On the far side of a delivery robot's rack, two corner posts carry the frames and also the rails that keep cartons from slipping out. Measured from the post's lower end, which stands on a shelf, a second shelf lies on it at 755 mm; rails of 20 x 20 mm meet one face at 10, 193.75, 377.5, 561.25 and 745, and a face at right angles to it at 10, 377.5 and 745. Each rail has an M5 thread in its end and comes with a 1 mm connector plate, 10.4 x 19.2, that keeps it from twisting. The four posts share a sideways push of 200 N at the top. There is no welder, and 300 posts are needed a year.

Eight rail ends meet each post, so the joint has to be cheap. Stock 20 x 20 aluminium profile with 6 mm slots brings most of it: a rail's screw head and connector plate sit inside the slot, behind its 1.8 mm lips, and pull the rail's end against the post. No bracket takes room from the cartons.

The post is sawn to 755 mm. All it needs then is a way to reach the screws. A 4 mm hole right through the post at each rail's height lets a 3 mm key in from the far side: five holes in one direction, three in the other. Where both directions share a height, the holes cross in the profile's middle.

The height of a rail is set by its key hole, so the rack needs no measuring when it is built.

CAD program (build123d, mm):

```python
"""Guard post."""

import functools
from build123d import *

PROFILE, PROFILE_R, PROFILE_BORE = 20, 1.5, 4.2
SLOT_W, SLOT_LIP, SLOT_ROOM, SLOT_SIDE, SLOT_DEPTH = 6.2, 1.8, 11, 3.4, 6.1
RACK_H = 755
LEVELS = (PROFILE / 2, RACK_H / 2, RACK_H - PROFILE / 2)
GUARDS = [(low + high) / 2 for low, high in zip(LEVELS, LEVELS[1:])]
KEY_HOLE = 4


def holes(points, d, depth=None, plane=Plane.XY):
    """Holes into the plane's face: right through, or to a depth."""
    with Locations(*[plane * Pos(*p) for p in points]):
        Hole(d / 2, depth)


def slot_corners():
    """One slot of the profile, on its +y face."""
    face = PROFILE / 2
    half = [(SLOT_W / 2, face), (SLOT_W / 2, face - SLOT_LIP), (SLOT_ROOM / 2, face - SLOT_LIP), (SLOT_ROOM / 2, face - SLOT_SIDE),
            (SLOT_ROOM / 2 - SLOT_DEPTH + SLOT_SIDE, face - SLOT_DEPTH)]
    return half + [(-x, y) for x, y in half[::-1]]


@functools.cache
def rack_section():
    with BuildSketch() as section:
        RectangleRounded(PROFILE, PROFILE, PROFILE_R)
        with PolarLocations(0, 4):
            Polygon(*slot_corners(), align=None, mode=Mode.SUBTRACT)
        Circle(PROFILE_BORE / 2, mode=Mode.SUBTRACT)
    return section.sketch


guards = GUARDS

with BuildPart() as post:
    extrude(rack_section(), RACK_H)
    holes([(0, z) for z in LEVELS], KEY_HOLE, plane=Plane.YZ)
    holes([(0, z) for z in (*LEVELS, *guards)], KEY_HOLE, plane=Plane.XZ)

result = post.part
```
